A small amplifier board sits on the outside of a moving shank link and needs protection from hands and knocks. Datum: the board's centre on the plate's surface, x along the board, in mm.

- Board: 46 x 26 x 1.6, underside 2 above the plate, with 3.2 holes at x = ±10 over M3 threads in the plate.
- Cables leave at height 5.1: a 4 mm and a 3 mm one past the +x end, at y = 5 and -7, and a 2 mm one on the +y side at x = 17. They get tugged as the leg moves, and their plugs must not feel it.
- More leads come up through a grommet in the plate at (-31, 8), which should be covered too.
- Plugs sit at both ends of the board.
- 20 a year, no tooling money.

With twenty a year and no mould, I print the cover in nylon powder, open side up. It is a box of 70 x 31 x 11 mm with 1.6 mm walls. Its middle lies 4.5 mm toward -x from the board's, so it also covers the grommet and leaves room there to bend the leads.

Two posts reach down from the roof to the board at the M3 holes. The same two screws then hold cover, board and spacers on the plate.

Each cable has its own slot, open at the bottom edge and 0.5 mm narrower than its jacket. The cover is pushed down over the cables and grips them, but that alone doesn't keep a tug from the plug: the wall holds only 1.6 mm of jacket, squeezed by 0.25 mm a side, and this friction gives way at a few newtons. So each cable gets a collar before the cover goes on: 4 mm of adhesive-lined heat-shrink tube, about 0.7 mm thick once shrunk, touching the wall from inside. It is 1.9 mm wider than the slot, so a tug ends at the wall. At the +x end the collars fit in the 5.9 mm between board and wall. The 2 mm cable's collar lies on the board and lifts the cable by 0.2 mm, for which its slot has 0.5 mm of room above. PA12 is tough enough for the lips to give a little. The corners are rounded at 7 mm and the top edge at 1.5 mm, for hands and passing cables.

The part in CadQuery (millimetres):

```python
"""Ankle board cover."""

import cadquery as cq

CLEAR = {2.5: 2.9, 3: 3.4, 4: 4.5, 5: 5.5}
BOARD_T = 1.6
BOARD_LIFT = 2
BOARD_HOLES = [(-10, 0), (10, 0)]
PLUGS = {"trunk": (1, 5), "encoder": (1, -7), "bridge": (-1, -7.8), "angle": (-1, 0.4), "limit": (-1, 8)}  # the end of the board, and the place across it
COVER, COVER_WALL, COVER_R = (70, 31, 11), 1.6, 7
COVER_SHIFT = -4.5  # the cover's middle from the board's
COVER_END, COVER_NOTCH = COVER_SHIFT + COVER[0] / 2, 17  # the wall that the cables pass, and the place of the bridge's lead in the side
PLUG_Z = BOARD_LIFT + BOARD_T + 1.5
CABLE_D = {"hip motor": 6, "motor": 4, "trunk": 4, "encoder": 3, "bridge": 2}
PINCH = 0.5  # a slot is so much narrower than its cable, and grips the jacket

BLOCK_NEAR = {"Hip": 1, "Knee": 1, "Ankle": -1}  # sets the side on which the 2 mm cable leaves: -1 gives +y


def cable_slot(at, way, cable, z):
    """Grips a cable that lies at height z, in a wall that stands on z = 0."""
    half, height = (CABLE_D[cable] - PINCH) / 2, z + CABLE_D[cable] / 2 + PINCH
    r = half - 0.1
    plane = cq.Plane(origin=(*at, 0), xDir=(-way[1], way[0], 0), normal=(*way, 0))
    return (
        cq.Workplane(plane)
        .moveTo(-half - 1, -1)
        .lineTo(half + 1, -1)
        .lineTo(half, 0.5)
        .lineTo(half, height - r)
        .tangentArcPoint((-r, r))
        .lineTo(-half + r, height)
        .tangentArcPoint((-r, -r))
        .lineTo(-half, 0.5)
        .close()
        .extrude(3, both=True)
    )


joint = "Ankle"

length, width, height = COVER
across = -BLOCK_NEAR[joint]

cavity = (
    cq.Workplane("XY")
    .box(length - 2 * COVER_WALL, width - 2 * COVER_WALL, height - COVER_WALL, centered=(True, True, False))
    .edges("|Z")
    .fillet(COVER_R - COVER_WALL)
    .translate((COVER_SHIFT, 0, 0))
)
posts = (
    cq.Workplane("XY", origin=(0, 0, BOARD_LIFT + BOARD_T))
    .pushPoints(BOARD_HOLES)
    .circle(6.6 / 2)
    .extrude(height - 1 - BOARD_LIFT - BOARD_T)
)
cover = (
    cq.Workplane("XY")
    .box(length, width, height, centered=(True, True, False))
    .edges("|Z")
    .fillet(COVER_R)
    .faces(">Z")
    .edges()
    .fillet(1.5)
    .translate((COVER_SHIFT, 0, 0))
    .cut(cavity)
    .union(posts)
    .faces(">Z")
    .workplane(origin=(0, 0, height))
    .pushPoints(BOARD_HOLES)
    .hole(CLEAR[3])
)

# a heat-shrink collar on each cable bears on the wall from inside, and keeps a tug from the plug
for cable in ("trunk", "encoder"):
    cover = cover.cut(cable_slot((COVER_END, PLUGS[cable][1]), (1, 0), cable, PLUG_Z))
cover = cover.cut(cable_slot((COVER_NOTCH, across * width / 2), (0, across), "bridge", PLUG_Z))

result = cover
```
